Each axis of a desktop CNC router is moved by a steel M12 x 1.75 screw, and needs a nut that turns its rotation into thrust: 210 N in use, 430 N if the axis stalls. When the cut reverses at 20 N no play should show, even after wear, and on the vertical axis 19 N of weight comes on top. It must run at 571 rpm with little grease, among wood dust.

The nut is held in an aluminium block with an 18 mm bore at least 19 mm long and M3 threads 13 mm either side of the axis. A mounting plate runs past the block's end, 15 mm to one side of the axis. In front of the block 30 mm is free. The shop has a lathe and a small mill and makes 600 a year.

A plain nut has play, and two nuts braced apart would take more room and parts. This is one piece of acetal, which runs on steel with little grease. It is turned from bar, then milled.

A 17.95 mm spigot, 12 mm long, centres it in the block. The flange is 5 mm thick and takes two M3 screws. It is cut to 22 mm across flats, so it clears the mounting plate by 4 mm.

The thrust is carried by the 18 mm of thread that isn't slit, about ten turns. At 210 N they see some 0.6 MPa.

The tail takes up the play. Six slits, 12 mm deep, divide it into fingers. A neck turned to 14.4 mm leaves 1.2 mm of wall outside the thread, so the fingers bend easily. A garter spring in a groove near their tips closes them on the screw and follows wear. I estimate that this holds up to 40 N. The vertical axis may need 39 N, so that is the one to test.

The model, in CadQuery:

```python
"""Drive nut. Flanged M12 nut. A garter spring of 5 N bends six necked fingers into the thread, and holds off backlash up to 40 N."""

import cadquery as cq

CLEAR = {3: 3.4, 4: 4.5}  # metric screws
LEAD_IN = 0.5
SCREW_D = 12
NUT_FLANGE_D = 34
NUT_FLANGE_T = 5
NUT_FLATS = 22
NUT_SPIGOT = (17.95, 12)
NUT_TAIL, NUT_FINGERS, NUT_SLIT, NUT_SLIT_DEPTH = (16, 13), 6, 2, 12
NUT_NECK = (14.4, 4, 8)
NUT_GROOVE = (14.8, 2, 15.5)
NUT_HOLES = [(-13, 0), (13, 0)]


def turned(profile):
    """A round piece, from the (radius, height) corners of its half section."""
    return cq.Workplane("XZ").polyline(profile).close().revolve(360, (0, 0, 0), (0, 1, 0))


top, spigot, tail = NUT_FLANGE_T + NUT_TAIL[1], NUT_SPIGOT[0] / 2, NUT_TAIL[0] / 2
nut = turned([(SCREW_D / 2, -NUT_SPIGOT[1]), (spigot - LEAD_IN, -NUT_SPIGOT[1]), (spigot, LEAD_IN - NUT_SPIGOT[1]), (spigot, 0), (NUT_FLANGE_D / 2, 0),
              (NUT_FLANGE_D / 2, NUT_FLANGE_T), (tail, NUT_FLANGE_T), (tail, top - LEAD_IN), (tail - LEAD_IN, top), (SCREW_D / 2, top)])
for d, width, z in (NUT_NECK, NUT_GROOVE):
    nut = nut.cut(turned([(d / 2, z - width / 2), (tail, z - width / 2), (tail, z + width / 2), (d / 2, z + width / 2)]))
nut = nut.intersect(cq.Workplane("XY").box(NUT_FLANGE_D, NUT_FLATS, 2 * top))
nut = (
    nut.copyWorkplane(cq.Workplane("XY", origin=(0, 0, NUT_FLANGE_T)))
    .pushPoints(NUT_HOLES)
    .hole(CLEAR[3])
)
slits = (
    cq.Workplane("XY", origin=(0, 0, top))
    .polarArray(tail, 90, 360, NUT_FINGERS)
    .rect(tail, NUT_SLIT)
    .extrude(-NUT_SLIT_DEPTH)
)

result = nut.cut(slits)
```
